The launcher of a pull-string top needs a body that guides the top's 8 mm wooden shaft while a cord is pulled off it. Heights count from its underside, which rests on a flat ring 12 mm across; the shaft stands upright and ends at 42 mm. The cord's coil, 11 mm across and 12 mm high, is centred at 17 mm, with a 1.5 mm ridge where it crosses its own lead; it must be reachable from front and back and must not slip through the guides. A handle enters from one side, square to the shaft at 17 mm, with a glued tenon 8.9 mm across and 9.5 mm long behind a 9.5 mm shoulder. That tenon must not reach the coil. The handle may be loaded with 90 N sideways at its middle, 31.5 mm out. Humidity varies, children hold the part, and 20,000 a year are made with stock drills and cutters.

A frame does all of this: a beech block 34 x 34 x 18 mm with a 15 mm window through it. The walls are 9.5 mm, the tenon's length, so the tenon ends flush with the window.

The shaft runs in 9 mm bores above and below the coil. Their 1.0 mm of play allows for swelling and tilts the shaft by less than 2 degrees over 34 mm, and the 11 mm coil can't pass them. The same 9 mm drill makes the handle's socket. At 18 mm thick, the block keeps 4.5 mm of wood on each side of every hole.

The block is routed from planed strip, grain along the shaft, so the wall that holds the handle has its grain along its length and is strong in bending at the socket. The price is short grain above and below the coil. The socket's own wall is partly end grain, which takes glue less well than side grain, but the tenon's close fit helps to bear the sideways load. The window's corners have a 5.5 mm radius for the cutter. They clear an even, centred coil by only 0.5 mm, and the ridge can brush them. Outer corners of 7.5 mm and edges of 1 mm suit small hands.

The part in CadQuery (millimetres):

```python
"""Block. The origin is its centre, 17 mm above the underside; Z points up the shaft, and the handle enters from -X."""

import cadquery as cq

BREAK = 0.3  # the window's broken edges
BLOCK_W = 34
BLOCK_T = 18  # twice the socket, so that its cheeks don't split
BLOCK_R = 7.5
EDGE_R = 1
WINDOW_W = 15
WINDOW_R = 5.5
BEARING_D = 9
BEARING_SINK_D = 9.6  # leads the spindle in
SOCKET_D = 9  # for the handle, right through the side wall

window = cq.Workplane().box(WINDOW_W, BLOCK_T, WINDOW_W).edges("|Y").fillet(WINDOW_R)
window_edges = cq.selectors.BoxSelector(
    (-WINDOW_W, -BLOCK_T, -WINDOW_W), (WINDOW_W, BLOCK_T, WINDOW_W), boundingbox=True
)

block = (
    cq.Workplane()
    .box(BLOCK_W, BLOCK_T, BLOCK_W)
    .edges("|Y")
    .fillet(BLOCK_R)
    .faces("<Y or >Y")
    .edges()
    .fillet(EDGE_R)
    .cut(window)
    .faces("<Y or >Y")
    .edges(window_edges)
    .chamfer(BREAK)
)
for side in (">Z", "<Z"):
    block = block.faces(side).workplane(origin=(0, 0, 0)).cskHole(BEARING_D, BEARING_SINK_D, 90)
block = block.faces("<X").workplane(origin=(0, 0, 0)).hole(SOCKET_D, BLOCK_W / 2)

result = block
```
